In a breaker pole this insulating crank turns through 27.8° when the toggle moves, and swings the live contact arm. Measured from its pivot with the contacts closed, negative toward them, a 3 mm pin at (−16, 11) joins it to the arm, 3 mm thick and 7 mm high, and to two links spanning 8.4 mm; the arm's round tail reaches 10 mm past the pin, and dips when a fault throws the arm open by up to 40°; the contact lies 27 mm beyond the pin and must follow up by over 1 mm as it wears, and a spring 4.8 mm across and 17.3 mm long pushes the arm forward from (−10, −9.5) with 26 N, or 49 N when a fault throws it open. The case has 13.2 mm bearings in walls 25.4 mm apart, blind in single poles with 31.4 mm between their floors, and a stop face 15.2 mm from the pivot, leaning 27.8°; in three-pole breakers a 7 mm square shaft must join three cranks without backlash, arcs burn close by, and 45,000 are needed yearly.

Arcs burn beside this part and it must insulate, so it is moulded in BMC, parted across its axis. One slide forms everything that opens toward the front.

The crank is 14 mm wide. Its fork, 8.8 mm wide, gives the links 0.2 mm on each side and leaves cheeks of about 2.6 mm for the pin. Beyond the fork, toward the contact, a 3.3 mm slot guides the arm. The slot's floor is a ledge set at 5°, so the closed contact lifts the arm off it by 27 x tan 5° = 2.4 mm. That is the reserve for wear. The spring acts 6 mm from the pin and presses the contacts with 26 x 6 / 27 = 5.8 N.

A heel meets the stop face and ends the opening swing.

The shaft's square bore measures about 10 mm over its corners, hence the 13 mm journals. Eight small ribs in it are crushed as the shaft is pressed in, which takes up the play. Single poles use the same piece without a shaft.

The part in FreeCAD (millimetres):

```python
"""Contact carrier. Insulating crank with the arm's pin, a heel that ends its swing, and a square bore for the cross shaft."""

import math
import FreeCAD as App
import Part
from FreeCAD import Vector


def seen_from(pivot, point):
    return (point[0] - pivot[0], point[1] - pivot[1])


DRAFT = 0.6
ROOM_HALF = 12.7
ARM_T = 3
ARM_H = 7
CARRIER_HALF = 7
CARRIER_HEEL = (-15.2, -13.5)
TAIL_WELL = (-17, -6, 2.9)
PIN_PLAY = 3.15
CARRIER_PIVOT = (1, 19)
ARM_PIVOT = (-15, 30)
WIPE = 5
CARRIER_JOURNAL = 13
JOURNAL_HALF = 15.5
HUB_HALF = ROOM_HALF - 0.2
CROSS_SHAFT = 7
SHAFT_R = 0.6
CARRIER_HUB = 15
SHAFT_PLAY, RIB_R, RIB_BITE, RIB_IN, RIB_HALF, RIB_LEAD = 0.15, 0.6, 0.045, 1, 5, 3  # the bores' crush ribs: radius, into the shaft, from its corner, half length, lead-in
CONTACT_SPRING_AT = (-10, -9.5)
CONTACT_SPRING_L = 17.3
CONTACT_SPRING = (0.8, 4.8, CONTACT_SPRING_L)

ORIGIN = Vector(0, 0, 0)
X_DIR = Vector(1, 0, 0)
Z_DIR = Vector(0, 0, 1)


def span(x0, x1, y0, y1, r=0):
    """The corners of a rectangle given by its bounds, with corners of radius r."""
    return [(x0, y0, r), (x1, y0, r), (x1, y1, r), (x0, y1, r)]


def outline(corners, inset=0, z=0):
    """A closed wire at height z through (x, y) or (x, y, corner radius), counterclockwise, its sides moved in by inset."""
    points = [Vector(c[0], c[1], z) for c in corners]
    bends = []
    for i, corner in enumerate(corners):
        before, point, after = points[i - 1], points[i], points[(i + 1) % len(points)]
        u = (point - before).normalize()
        v = (after - point).normalize()
        nu, nv = Vector(-u.y, u.x, 0), Vector(-v.y, v.x, 0)
        tip = point + (nu + nv) * (inset / (1 + nu.dot(nv)))
        r = corner[2] if len(corner) == 3 else 0
        if r:
            # convex corners tighten as the sides move in, hollow ones widen
            r -= math.copysign(inset, inset * u.cross(v).z)
            half = u.getAngle(v) / 2
            reach = r * math.tan(half)
            middle = tip + (v - u).normalize() * (r / math.cos(half) - r)
            bends.append((tip - u * reach, middle, tip + v * reach))
        else:
            bends.append((tip,))
    edges = []
    for i, bend in enumerate(bends):
        edges.append(Part.LineSegment(bends[i - 1][-1], bend[0]).toShape())
        if len(bend) == 3:
            edges.append(Part.Arc(*bend).toShape())
    return Part.Wire(edges)


def drafted(corners, depth, angle=DRAFT):
    """An outline raised by depth, its walls leaning in by the mould's draft."""
    inset = depth * math.tan(math.radians(angle))
    return Part.makeLoft([outline(corners), outline(corners, inset, depth)], True, True)


def drafted_disc(r, depth, angle=DRAFT):
    """A disc raised by depth, its wall leaning in by the mould's draft."""
    return Part.makeCone(r, r - depth * math.tan(math.radians(angle)), depth)


def both_ways(half):
    """A half that stands on the XY plane, with its mirror image below."""
    return half.fuse(half.mirror(ORIGIN, Z_DIR)).removeSplitter()


def level(y):
    """The placement at height y, from the crank's pivot or the arm's pin, that turns Z toward the pole's front, along +Y."""
    return App.Placement(Vector(0, y, 0), App.Rotation(X_DIR, -90))


def crush_rib():
    upper = [(RIB_R, RIB_HALF), (RIB_R / 3, RIB_HALF + RIB_LEAD), (0, RIB_HALF + RIB_LEAD)]
    points = [Vector(x, 0, z) for x, z in upper] + [Vector(x, 0, -z) for x, z in reversed(upper)]
    profile = Part.Face(Part.makePolygon(points + points[:1]))
    return profile.revolve(ORIGIN, Z_DIR, 360)


def square_bore(shaft):
    """With draft from its middle. There, eight ribs are crushed by the shaft as it is pressed in: they take up its tolerance and key the hub, dry and without backlash."""
    half = shaft / 2 + SHAFT_PLAY
    bore = both_ways(drafted(span(-half, half, -half, half, SHAFT_R), JOURNAL_HALF, angle=-DRAFT))
    ribs = []
    for turn in (0, 90, 180, 270):
        for y in (-(shaft / 2 - RIB_IN), shaft / 2 - RIB_IN):
            rib = crush_rib().translated(Vector(shaft / 2 - RIB_BITE + RIB_R, y, 0))
            ribs.append(rib.rotated(ORIGIN, Z_DIR, turn))
    return bore.cut(ribs)


def carrier_hollows():
    """What is open toward the front of the carrier: the fork for the links, the arm's slot with its ledge, the well for its tail, and the spring's pocket."""
    pin, deep = seen_from(CARRIER_PIVOT, ARM_PIVOT), 12
    ledge = App.Placement(Vector(pin[0], pin[1], 0), App.Rotation(Z_DIR, WIPE)) * level(-ARM_H / 2)

    fork = drafted(span(pin[0] - 4.5, 8, -4.4, 4.4), deep, angle=-DRAFT)
    fork = fork.transformed(level(pin[1] - 4.4).toMatrix())

    slot = drafted(span(-12, 0, -ARM_T / 2 - 0.15, ARM_T / 2 + 0.15), deep - 3, angle=-DRAFT)
    slot = slot.transformed(ledge.toMatrix())

    well = drafted(span(*TAIL_WELL[:2], -ARM_T / 2 - 0.3, ARM_T / 2 + 0.3), deep, angle=-DRAFT)
    well = well.transformed(level(TAIL_WELL[2]).toMatrix())

    pocket = drafted_disc(CONTACT_SPRING[1] / 2 + 0.2, CONTACT_SPRING_L, angle=-DRAFT)
    pocket = pocket.translated(Vector(CONTACT_SPRING_AT[0], 0, 0))
    pocket = pocket.transformed(level(CONTACT_SPRING_AT[1]).toMatrix())

    return fork.multiFuse([slot, well, pocket]).removeSplitter()


pin = seen_from(CARRIER_PIVOT, ARM_PIVOT)
x, y = CARRIER_HEEL
crank = drafted(
    [(x, y, 1), (-5, y, 1.5), (3, 0), (-2, 5), (-12, pin[1] + 1), (-25, pin[1] + 1, 1.5), (-25, 3.5, 1.5), (x, 0, 3)],
    CARRIER_HALF,
)
boss = drafted_disc(4.5, CARRIER_HALF).translated(Vector(pin[0], pin[1], 0))
hub = drafted_disc(CARRIER_HUB / 2, HUB_HALF, angle=2 * DRAFT)
journal = drafted_disc(CARRIER_JOURNAL / 2, JOURNAL_HALF - HUB_HALF).translated(Vector(0, 0, HUB_HALF))

carrier = both_ways(crank.multiFuse([boss, hub, journal]).removeSplitter())
carrier = carrier.cut(carrier_hollows())
carrier = carrier.cut(square_bore(CROSS_SHAFT))
carrier = carrier.cut(Part.makeCylinder(PIN_PLAY / 2, 2 * JOURNAL_HALF, Vector(pin[0], pin[1], -JOURNAL_HALF)))

result = carrier.removeSplitter()
Part.show(result)
```
